**Job:** house two spools that control a pump's stroke. Datum: middle of the pump cover's flat face; x into the cover, so that the body lies at negative x; y and z along the face.

- **Cover:** oilways at z 0: delivery y 14, control y 4, case y -16. M6 threads at y 19 and -11, z ±13.
- **Spools:** 6 x 57 mm, along y, tails at y 20 against M8 x 1 plugs. The cutoff spool joins control to delivery, or at y -6 to the sense spool, which joins it to delivery or case.
- **Springs:** towards -y. Seats: 22.3 mm (cutoff), 14.3 mm (sense), front faces at y -37.
- **Caps:** M24 x 1.5 with 28 mm flange, M16 x 1.5 with 21 mm flange; both seal at y -72.
- **Signal:** enters and leaves by 7/16-20 UNF ports and fills the sense spring's chamber. The cutoff chamber drains to case.
- **Pressure:** 280 bar. **Yearly:** 1,000.

The body is a compact iron lump full of crossing holes, so it is sand cast in ductile iron, drilled straight from six sides and honed in the spool bores.

The spools lie 17 and 42 mm from the face. This 25 mm spacing leaves 0.5 mm between the cap flanges.

Five drillings start at the mounting face. Three meet the cover's oilways. The other two link the spools and carry the signal, and the cover closes them under O-rings, so they need no plugs. The signal drilling runs 8.5 mm off the spools' plane and misses the cutoff bore by 3.2 mm.

Each spring has its own round tower, 32 and 23 mm. The smaller holds signal pressure; at its sealing cone 2.6 mm of wall is left, which carries 28 x 17.8 / (2 x 2.6) = 96 MPa.

Four O-ring seats at 280 bar push the body off with 6.4 kN, an easy load for four M6 screws.

The part in CadQuery (millimetres):

```python
"""Compensator body."""

from math import cos, radians, sin, tan
import cadquery as cq

X, Y, Z = cq.Vector(1, 0, 0), cq.Vector(0, 1, 0), cq.Vector(0, 0, 1)
DRAFT = 1.5
BLEND = 2
SMALL_STOCK = 2
EDGE = 0.5
M8F = (8, 1)
M16F, M24F = (16, 1.5), (24, 1.5)
SAE4 = (11.11, 1.27)  # 7/16-20 UNF ports
PORT_SEALS = {M8F: (9.1, 1.6, 12), SAE4: (12.45, 2.4, 12), M16F: (17.8, 2.4, 15), M24F: (25.8, 2.4, 15)}  # mouth, depth, angle
CUTOFF_X, SENSE_X, BASE_X, BOSS_D, BOSS_Z = -17, -42, -13, 19, 22
BASE = [(-40, 0), (-39, 15), (-20, 15), (-15, 19), (-7, 19), (0, 13), (8, 13), (15, 19), (24, 19), (33, 11), (34, 0)]  # half of its outline in y and z
TOWER_DS, WAIST_DS, WAIST_Y, WEB_W = (32, 23), (32, 26), (-44, -18), 15
PLUG_Y, CAP_Y, TUBE_Y = 28, -72, -30
P_Y, A_Y, LINK_Y, T_Y, SIGNAL_Y, SIGNAL_Z = 14, 4, -6, -16, -26, -8.5  # drillings
SPOOL_D = 6
WAY_D = 3
CROSS_WAY_D = 4.5
CUTOFF_FLOOR = -35
SENSE_FLOOR = -24
WAYS = [(P_Y, 0), (A_Y, 0), (LINK_Y, 0), (T_Y, 0), (SIGNAL_Y, SIGNAL_Z)]
VALVE_SCREWS = [(y, z) for y in (19, -11) for z in (-13, 13)]


def plain(places, along, d, depth, kind="drill"):
    return places, along, [(d, 0), (d, depth)], kind


def tapped(places, along, thread, length, depth, kind="drill"):
    core = drill_under(*thread)
    return places, along, [(thread[0], 0), (thread[0], length), (core, length), (core, depth)], kind


def coned(places, along, *profile):
    return places, along, profile, "cone"


def ports(name, places, along, thread, *sizes):
    (mouth, depth, angle), core = PORT_SEALS[thread], drill_under(*thread)
    throat = mouth - 2 * depth * tan(radians(angle))
    return {name: tapped(places, along, thread, *sizes),
            f"{name} ring seat": coned(places, along, (mouth, 0), (throat, depth), (core, depth + (throat - core) / 2))}


def drill_under(d, pitch):
    step = 0.05 if d - pitch < 13 else 0.25
    return round(round((d - pitch) / step) * step, 2)


SPOOL_XS, SPOT_Z = (CUTOFF_X, SENSE_X), BOSS_Z - SMALL_STOCK
SIDE_PORTS = [(CUTOFF_X, SIGNAL_Y), (SENSE_X, TUBE_Y)]  # the front signal port is a blind spare
COMPENSATOR_HOLES = {
    "screw holes": plain([(0, *p) for p in VALVE_SCREWS], -X, 6.6, 1 - BASE_X),
    "ring seats": plain([(0, *p) for p in WAYS], -X, 8.5, 1.15, "flat"),
    "cross ways": plain([(0, *p) for p in WAYS if p[0] not in (A_Y, LINK_Y)], -X, CROSS_WAY_D, -SENSE_X),
    "link way": plain([(0, LINK_Y, 0)], -X, CROSS_WAY_D, SPOOL_D / 2 - SENSE_X),  # the metering ways cross their bores, and press the lands from both sides
    "control way": plain([(0, A_Y, 0)], -X, WAY_D, SPOOL_D / 2 - CUTOFF_X),
    "screw seats": plain([(BASE_X - BLEND, *p) for p in VALVE_SCREWS], X, 10.5, BLEND + 1, "flat"),
    **ports("plug threads", [(x, PLUG_Y, 0) for x in SPOOL_XS], -Y, M8F, 9.5, 11),
    **ports("cutoff chamber", [(CUTOFF_X, CAP_Y, 0)], Y, M24F, 13, CUTOFF_FLOOR - CAP_Y, "flat"),
    **ports("sense chamber", [(SENSE_X, CAP_Y, 0)], Y, M16F, 13, SENSE_FLOOR - CAP_Y, "flat"),
    "chamber vent": plain([(CUTOFF_X + 8, CUTOFF_FLOOR, 0)], Y, 5.8, T_Y - CUTOFF_FLOOR),
    "spool bores": plain([(x, PLUG_Y, 0) for x in SPOOL_XS], -Y, SPOOL_D, PLUG_Y - CUTOFF_FLOOR + 1)}
for side, s in (("front", 1), ("rear", -1)):
    COMPENSATOR_HOLES |= {
        f"{side} spot faces": plain([(*p, s * BOSS_Z) for p in SIDE_PORTS], Z * -s, BOSS_D, BOSS_Z - SPOT_Z, "flat"),
        **ports(f"{side} ports", [(*p, s * SPOT_Z) for p in SIDE_PORTS], Z * -s, SAE4, 11.5, 14, "flat")}


def spun(*corners):
    """The solid that a closed line of (diameter, z) sweeps about z."""
    return cq.Workplane("XZ").polyline([(d / 2, z) for d, z in corners]).close().revolve(360, (0, 0, 0), (0, 1, 0))


def drill(body, holes):
    for places, along, wall, kind in holes.values():
        d, depth = wall[-1]
        tool = spun((0, 0), *wall, (0, depth + 0.3 * d * (kind == "drill"))).val()
        for p in places:
            body = body.cut(tool.moved(cq.Location(cq.Plane(origin=p, normal=along))))
    return body


def drafted(length, width, height):
    """A block about the origin that narrows both ways from its parting plane, z = 0."""
    return cq.Workplane("XY").rect(length, width).extrude(height / 2, taper=DRAFT).mirror("XY", union=True)


def compensator_casting():
    y0, y1 = CAP_Y - SMALL_STOCK, PLUG_Y + SMALL_STOCK

    # the waist
    large, small = (d / 2 for d in WAIST_DS)
    dx, dz = cos(radians(97)), sin(radians(97))
    waist = (
        cq.Workplane("XZ", origin=(0, WAIST_Y[1] + 1, 0))
        .moveTo(CUTOFF_X + large * dx, large * dz)
        .lineTo(SENSE_X + small * dx, small * dz)
        .threePointArc((SENSE_X - small, 0), (SENSE_X + small * dx, -small * dz))
        .lineTo(CUTOFF_X + large * dx, -large * dz)
        .threePointArc((CUTOFF_X + large, 0), (CUTOFF_X + large * dx, large * dz))
        .close()
        .extrude(WAIST_Y[1] - WAIST_Y[0] + 2)
        .intersect(drafted(200, WAIST_Y[1] - WAIST_Y[0], 60).translate((0, sum(WAIST_Y) / 2, 0)))
    )

    # spring housings
    outline = (
        cq.Sketch()
        .push([(CUTOFF_X, 0)]).circle(TOWER_DS[0] / 2).reset()
        .push([(SENSE_X, 0)]).circle(TOWER_DS[1] / 2).reset()
        .clean()
        .vertices(">Y or <Y").fillet(4)
        .reset()
    )
    towers = cq.Workplane("XZ", origin=(0, WAIST_Y[0] + 2, 0)).placeSketch(outline).extrude(WAIST_Y[0] - y0 + 3)

    # port bosses
    bosses = (
        cq.Workplane("XY")
        .pushPoints(SIDE_PORTS)
        .circle(BOSS_D / 2)
        .extrude(BOSS_Z, taper=2)
        .mirror("XY", union=True)
    )

    # the outer foot of the sense bosses, front and rear
    reach = BOSS_D / 2 + 1
    front, rear = (
        cq.selectors.BoxSelector(
            (SENSE_X - reach, TUBE_Y - reach, s), (SENSE_X, TUBE_Y + reach, s * (BOSS_Z - 1)), boundingbox=True
        )
        for s in (1, -1)
    )
    casting = waist.union(towers).union(bosses).edges(front + rear).fillet(BLEND - EDGE)

    corners = BASE + [(y, -z) for y, z in reversed(BASE) if z] + BASE[:1]
    base = (
        cq.Workplane("YZ", origin=(-20, 0, 0))
        .placeSketch(cq.Sketch().polygon(corners).vertices().fillet(4).reset())
        .extrude(40)
        .intersect(drafted(SMALL_STOCK - BASE_X, 100, 60).translate(((BASE_X + SMALL_STOCK) / 2, 0, 0)))
    )

    # the web that holds the spools
    web = (
        cq.Workplane("XZ", origin=(0, y1 + 1, 0))
        .center((SENSE_X + BASE_X + 4) / 2, 0)
        .slot2D(BASE_X + 4 - SENSE_X + WEB_W, WEB_W)
        .extrude(y1 + 1 - SIGNAL_Y)
    )

    # the long corners between the web and the base are blended
    return (
        casting.union(base.union(web))
        .intersect(drafted(200, y1 - y0, 60).translate((0, (y0 + y1) / 2, 0)))
        .edges(cq.selectors.BoxSelector((BASE_X - 1, 0, -WEB_W / 2 - 1), (BASE_X + 1, 12, WEB_W / 2 + 1)))
        .fillet(BLEND)
    )


casting = compensator_casting()
body = casting.intersect(
    cq.Workplane("XY").box(70, PLUG_Y - CAP_Y, 60, centered=(False, False, True)).translate((-70, CAP_Y, 0))
)

result = drill(body, COMPENSATOR_HOLES)
```
